In the upright of a tile saw, the mains cord loops past an earth screw in a chamber that is open towards the sliding table; this piece screens the chamber from fingers and direct spray, and holds the rubber grommet through which the cord leaves. From the centre of the cord's exit, four M4 threads lie 44 mm to each side, 16 mm above and 106 mm below; the chamber's side walls are 97 mm apart inside and 104 mm outside, and cross ribs bound it about 27 mm above and 117 mm below. The grommet snaps into a 16 mm hole in a 3 mm panel, the table passes 21 mm in front of the mounting face, the material must not feed a fire, and 4,000 are needed a year.

A flat plate is enough, since the cover carries only the grommet and the tug of a cord. The grommet's groove sets its thickness at 3 mm. With grommet and screw heads it still stays well short of the passing table.

The plate is 100 mm wide, so it rests on each side wall by 1.5 mm and stays inside the upright's outer edge. It is 138 mm high. That leaves a slit of about 2.6 mm to the ribs above and below, too narrow for a finger but not watertight, so only the cord's earth core may leave the jacket here.

It is injection moulded in flame-retardant ABS. The edges lean by 3 degrees, which frees it from the mould, and the corners have a 5 mm radius. The four screw holes are 4.5 mm, which gives M4 screws some play against the cast threads.

CAD program (CadQuery, mm):

```python
"""Post cover. The origin lies on the mounting face, 82 mm above the centre of the cord's exit; z points up and -y towards the table."""

import cadquery as cq

POST_HALF = 52
COVER_Z, COVER_T = (-196, -58), 3
COVER_SCREWS = [(x, z) for x in (-44, 44) for z in (COVER_Z[0] + 8, COVER_Z[1] - 8)]
GROMMET_Z = -82


def post_cover_body():
    outline = cq.Sketch().rect(2 * (POST_HALF - 2), COVER_Z[1] - COVER_Z[0]).vertices().fillet(5)
    return (
        cq.Workplane("XZ", origin=(0, 0, sum(COVER_Z) / 2))
        .placeSketch(outline)
        .extrude(COVER_T, taper=3)
    )


holes = (
    cq.Workplane("XZ")
    .pushPoints(COVER_SCREWS)
    .circle(4.5 / 2)
    .moveTo(0, GROMMET_Z)
    .circle(16 / 2)
    .extrude(COVER_T)
)

cover = post_cover_body().cut(holes)

result = cover
```
